- One of three sprung pins that centre a robot's gripper plate, give way when the part is pushed, and lock for travel.
- Heights are from the guide's open face. The guide has a 10.00 mm bore, 13 mm deep, and below it a 5.00 mm bore, 2 mm long.
- Gripper plate: its face lies 3 mm above, with a 90° cone that is 12 mm wide at the mouth.
- Lock ring: when locked, a ramp of 3 mm radius and 3° slope supports the lower end 15.5 mm below the guide's face.
- Spring: 8 mm outside, 6.4 mm inside, standing on the floor of the large bore, 9.5 mm long when fitted; about 12 N.
- Load: about 100 N when locked, with the gripper level.
- Moves by 3 mm at every loading cycle, greased. 900 a year.

Both ends work as sliding or wedging contacts, so both are round. The upper end is a ball of 4.985 mm radius, which touches the cone's flanks and is pushed back when the plate shifts sideways. The lower end has a radius of 2.485 mm and lies in the ramp's groove, which is slightly wider.

With the cone and ramp given, the length comes to 22.4 mm. The head and stem run with 0.03 mm of play, enough to slide and little enough to centre. The shoulder between them, 3.5 mm below the guide's face, bears on the spring.

Small round contacts under 100 N would dent soft steel. The plunger is therefore turned from 42CrMo4, stem first, then hardened and ground. A formed wheel grinds ball, head and stem together, which keeps them on one axis. A 0.6 mm radius in the corner under the head avoids a notch.

The model, in FreeCAD:

```python
"""Plunger. Its ball end lies in a cone of the seat plate, its stem on a ramp of the lock ring. The guide's open face is at z = 74."""

import math
import FreeCAD as App
import Part
from FreeCAD import Vector

FLOOR_Z = 84
GUIDE_Z = 52.8
LOCK_T = 6
BALL_D = 10
STEM_D = 5
PLUNGER_PLAY = 0.03
PLUNGER_HEAD = 70.5
SEAT_PLATE_T = 7
SEAT_MOUTH = 12
LOCK_TURN = 90
RAMP = [(-20, 0), (20, 0.6), (LOCK_TURN, 3.6)]
LOCK_Z = GUIDE_Z + LOCK_T
SEAT_TOP = FLOOR_Z - SEAT_PLATE_T


def ramp_depth(turn, stretch):
    (a, low), (b, high) = RAMP[stretch:stretch + 2]
    return low + (high - low) * (turn - a) / (b - a)


def arc(centre_x, centre_z, radius, start, end):
    points = []
    for angle in (start, (start + end) / 2, end):
        t = math.radians(angle)
        points.append(Vector(centre_x + radius * math.cos(t), 0, centre_z + radius * math.sin(t)))
    return Part.Arc(*points).toShape()


BALL_R, STEM_R = (BALL_D - PLUNGER_PLAY) / 2, (STEM_D - PLUNGER_PLAY) / 2
BALL_Z, STEM_Z = SEAT_TOP + SEAT_MOUTH / 2 - BALL_R / math.sin(math.radians(45)), LOCK_Z - ramp_depth(0, 0) + STEM_R  # the centres of the plunger's ends
stock = 0.0

ball, stem, head = BALL_R + stock, STEM_R + stock, PLUNGER_HEAD - stock
fillet = 0.6 - stock
half = Part.Wire([
    arc(0, STEM_Z, stem, -90, 0),
    Part.makeLine(Vector(stem, 0, STEM_Z), Vector(stem, 0, head - fillet)),
    arc(stem + fillet, head - fillet, fillet, 180, 90),
    Part.makeLine(Vector(stem + fillet, 0, head), Vector(ball, 0, head)),
    Part.makeLine(Vector(ball, 0, head), Vector(ball, 0, BALL_Z)),
    arc(0, BALL_Z, ball, 0, 90),
    Part.makeLine(Vector(0, 0, BALL_Z + ball), Vector(0, 0, STEM_Z - stem)),
])
plunger = Part.Face(half).revolve(Vector(0, 0, 0), Vector(0, 0, 1), 360)

result = plunger
Part.show(result)
```
